The aft rim of a boat's sunshade roof is a single flat hoop that carries the edge of the canvas. Its two ends face forward, 1286 mm apart between axes, and each takes a solid 42 mm aluminium end piece with a 20 mm spigot turned to suit. A 42 mm crossbar is welded between the arms 138 mm behind the ends. The shade must reach at least 500 mm behind the ends, and the canvas needs generous corners that do not chafe it. People pull down on the middle of the aft edge with 400 N, and now and then someone hangs on it with 900 N. It is wet with salt spray, and 500 are made a year.

Hanging, at 900 N, decides the wall. If the arms give no help in twist, the middle of the hoop sees 450 N x 643 mm = 289 Nm. In 42 x 3 mm tube, at the drain hole there, that is about 100 MPa, well under the 240 MPa at which unwelded 6061-T6 yields. The ordinary 400 N gives 45 MPa. The welds at the front ends have less to spare: at the drain hole beside each, 450 N x 550 mm = 248 Nm gives 86 MPa, against the 105 MPa I allow for welded 6061.

The hoop is one piece of 6061-T6 tube with two equal 90° bends, so there is no weld along the edge that carries the canvas. Their radius is 290 mm, 6.9 diameters, which can still be bent on a former instead of rolled.

The arms run straight for 284 mm. The crossbar and the spigots therefore both meet straight tube, and the hoop's axis reaches 574 mm behind the ends.

Three 6 mm holes on the underside, one near each end and one in the middle, drain the tube and let the anodising baths through.

The part in CadQuery (millimetres):

```python
"""Rear bow. The origin is on the port arm's axis, at its front end; +Z is aft and +Y is up."""

import cadquery as cq

TUBE_D = 42
TUBE_WALL = 3
VENT_D = 6  # the end pieces close the tube, so these holes let the anodising baths flush out and spray drain
SPIGOT = 20
END_VENT = SPIGOT + 3.5
ROOF_W = 1286
TAIL_RUN, TAIL_R = 284, 290
ROOF_Z = TAIL_RUN + TAIL_R

path = (
    cq.Workplane("XZ")
    .moveTo(0, 0)
    .lineTo(0, TAIL_RUN)
    .tangentArcPoint((TAIL_R, ROOF_Z), relative=False)
    .lineTo(ROOF_W - TAIL_R, ROOF_Z)
    .tangentArcPoint((ROOF_W, TAIL_RUN), relative=False)
    .lineTo(ROOF_W, 0)
    .wire()
)

tube = (
    cq.Workplane("XY")
    .circle(TUBE_D / 2)
    .circle(TUBE_D / 2 - TUBE_WALL)
    .sweep(path)
)

# Holes through one wall of the tube, toward -Y
vents = (
    cq.Workplane("XZ")
    .pushPoints([(0, END_VENT), (ROOF_W, END_VENT), (ROOF_W / 2, ROOF_Z)])
    .circle(VENT_D / 2)
    .extrude(TUBE_D)
)

result = tube.cut(vents)
```
